Grippers bolt to the last piece of a 5 kg robot arm. Heights run from the wrist's face.

- Tool face at 35 mm, to ISO 9409-1-50-4-M6: four M6 and a 6 H7 dowel on a 50 mm circle, 31.5 H7 recess, 63 h8 spigot.
- Wrist: a 54 mm pilot, 2.5 mm high, with a nose reaching 8.5 mm in. Eight M3 screws come from the wrist on a 64 mm circle, 22.5° from the tool dowel's line and every 45°. A 2.5 mm dowel is at radius 34 and 46°, seen from the wrist.
- Inside: a circuit board 52 mm across, on two M2.5 screws 44 mm apart and 0.5 mm washers, with parts 4 mm high toward the tool within a 36 mm circle.
- At the side, in line with the tool dowel: an M8 panel connector, 10 mm hexagon, tightened by spanner. It screws into the wall with 6 mm of M8 × 0.5 thread.
- Torque: 28 N m. Coolant mist. 1,500 a year.

Everything but the connector's seat is round or drilled along the axis, so it is turned from both sides in 6061-T6, drilled, milled once and anodised.

The body is 75 mm across. From the wrist side a 54 mm bore takes the pilot and runs on to a ledge at 21 mm, where the board is screwed clear of the nose. A 36 mm well, 4 mm deeper, makes room for the board's parts, which clear its floor by the washers' 0.5 mm, and leaves 4 mm of metal under the tool recess.

The M6 holes are drilled 11 mm deep and tapped 8 mm, which leaves 3 mm above the board's ledge. At 28 N m each of the four screws carries 28 / (4 × 0.025) = 280 N sideways.

A flat, 24 mm wide and 4 mm deep, seats the connector. The hexagon lies below its shoulders, so an open 10 mm spanner, about 22 mm across the jaws, has to go in between them. A 15 mm flat would leave only (15 − 10) / 2 = 2.5 mm on each side of the hexagon, enough for a slim deep socket but not for jaws; 24 mm leaves (24 − 22) / 2 = 1 mm beside each jaw. The flat is open at both ends, where the handle comes out and swings about 20° each way: the spanner is turned over between strokes. The connector sits at 13.5 mm, so 13.5 − 24 / 2 = 1.5 mm of rim stays at the wrist's face and keeps that joint covered all round. Outside the nearest M3 threads the flat leaves 2.4 mm of metal. The wall that holds the connector is 6.5 mm thick and tapped M8 × 0.5.

The model, in FreeCAD:

```python
"""Tool flange."""

import math
import FreeCAD as App
import Part
from FreeCAD import Vector

LEAD_IN, EDGE = 0.5, 0.3
PITCH = {2.5: 0.45, 3: 0.5, 6: 1}
TAP_DEPTH = {2.5: 6, 3: 7, 6: 8}
DRILL_DEPTH = {2.5: 7.5, 3: 8.5, 6: 11}
DOWEL_DEPTH = 5.5
DOWEL_GRIP = 0.02
TOOL_R, TOOL_H, TOOL_SPIGOT_R, TOOL_SPIGOT_H, TOOL_RECESS_R, TOOL_RECESS_DEPTH = 37.5, 35, 31.5, 6.5, 15.75, 6
TOOL_BOLT_R, TOOL_SCREW, TOOL_DOWEL_D, TOOL_DOWEL_DEPTH = 25, 6, 6, 7
SOCKET_X = 33.5
SOCKET_Z = 13.5
SOCKET_SLOT = 24
SOCKET_D = 8
TOOL_LEDGE_Z = 21
TOOL_WELL_R = 18
TOOL_WELL_Z = 25
TOOL_BOARD_SCREW = 2.5
TOOL_BOARD_HOLES = [(0, 22), (0, -22)]
SEAM_SCREW, SEAM_R, SEAM_ANGLES = 3, 32, [a + 22.5 for a in range(0, 360, 45)]
SEAM_DOWEL, DOWEL_AT, PILOT_R = 2.5, (34, 46), 27


def polar(r, angle):
    return r * math.cos(math.radians(angle)), r * math.sin(math.radians(angle))


def bolt_circle(r, count):
    """Evenly spaced places that straddle the x axis."""
    return [polar(r, (k + 0.5) * 360 / count) for k in range(count)]


def seam_circle():
    return [polar(SEAM_R, angle) for angle in SEAM_ANGLES]


def chamfered(corners):
    """An outline from corners (r, z) or (r, z, chamfer)."""
    points = []
    for k, (r, z, *size) in enumerate(corners):
        if not size:
            points.append((r, z))
        for other in (corners[k - 1], corners[(k + 1) % len(corners)]) if size else ():
            share = size[0] / math.dist((r, z), other[:2])
            points.append((r + (other[0] - r) * share, z + (other[1] - z) * share))
    return points


def half_section(corners):
    points = [Vector(-r, 0, z) for r, z in chamfered(corners)]
    return Part.Face(Part.makePolygon(points + points[:1]))


def blind_holes(part, face, places, d, depth):
    """Holes that go down from the plane `face` of the part being built."""
    for x, y in places:
        hole = Part.makeCylinder(d / 2, depth, Vector(x, y, 0), Vector(0, 0, -1))
        part = part.cut(hole.transformed(face.toMatrix()))
    return part


def tapped_holes(part, face, places, size):
    part = blind_holes(part, face, places, size, TAP_DEPTH[size])
    return blind_holes(part, face, places, size - PITCH[size], DRILL_DEPTH[size])


def pilot_drill(reamer):
    return round(reamer - 0.1, 1)


def reamed_holes(part, face, places, d, depth):
    part = blind_holes(part, face, places, d, depth)
    return blind_holes(part, face, places, pilot_drill(d), depth + 1)


def seam_holes(part, face):
    """The threads of a seam's screws, and the hole of the dowel that clocks it."""
    part = tapped_holes(part, face, seam_circle(), SEAM_SCREW)
    return reamed_holes(part, face, [polar(*DOWEL_AT)], SEAM_DOWEL - DOWEL_GRIP, DOWEL_DEPTH)


def top(z):
    return App.Placement(Vector(0, 0, z), App.Rotation())


def underside(z):
    return App.Placement(Vector(0, 0, z), App.Rotation(Vector(1, 0, 0), 180))


def tool_flange_profile():
    step_z, recess_z = TOOL_H - TOOL_SPIGOT_H, TOOL_H - TOOL_RECESS_DEPTH
    return [(0, TOOL_WELL_Z), (TOOL_WELL_R, TOOL_WELL_Z), (TOOL_WELL_R, TOOL_LEDGE_Z), (PILOT_R, TOOL_LEDGE_Z), (PILOT_R, 0, LEAD_IN),
            (TOOL_R, 0, EDGE), (TOOL_R, step_z, 1.5), (TOOL_SPIGOT_R, step_z), (TOOL_SPIGOT_R, TOOL_H, 0.8),
            (TOOL_RECESS_R, TOOL_H, LEAD_IN), (TOOL_RECESS_R, recess_z), (0, recess_z)]


SOCKET_SEAT = App.Placement(Vector(SOCKET_X, 0, SOCKET_Z), App.Rotation(Vector(0, 1, 0), 90))

flange = half_section(tool_flange_profile()).revolve(Vector(0, 0, 0), Vector(0, 0, 1), 360)
flange = tapped_holes(flange, top(TOOL_H), bolt_circle(TOOL_BOLT_R, 4), TOOL_SCREW)
flange = reamed_holes(flange, top(TOOL_H), [(TOOL_BOLT_R, 0)], TOOL_DOWEL_D, TOOL_DOWEL_DEPTH)
flange = seam_holes(flange, underside(0))
flange = tapped_holes(flange, underside(TOOL_LEDGE_Z), TOOL_BOARD_HOLES, TOOL_BOARD_SCREW)
# open at both ends, and wide enough for the jaws of an open spanner
slot = Part.makeBox(TOOL_R - SOCKET_X + 1, 2 * TOOL_R, SOCKET_SLOT,
                    Vector(SOCKET_X, -TOOL_R, SOCKET_Z - SOCKET_SLOT / 2))
flange = flange.cut(slot)
flange = blind_holes(flange, SOCKET_SEAT, [(0, 0)], SOCKET_D, 10)

result = flange.removeSplitter()
Part.show(result)
```
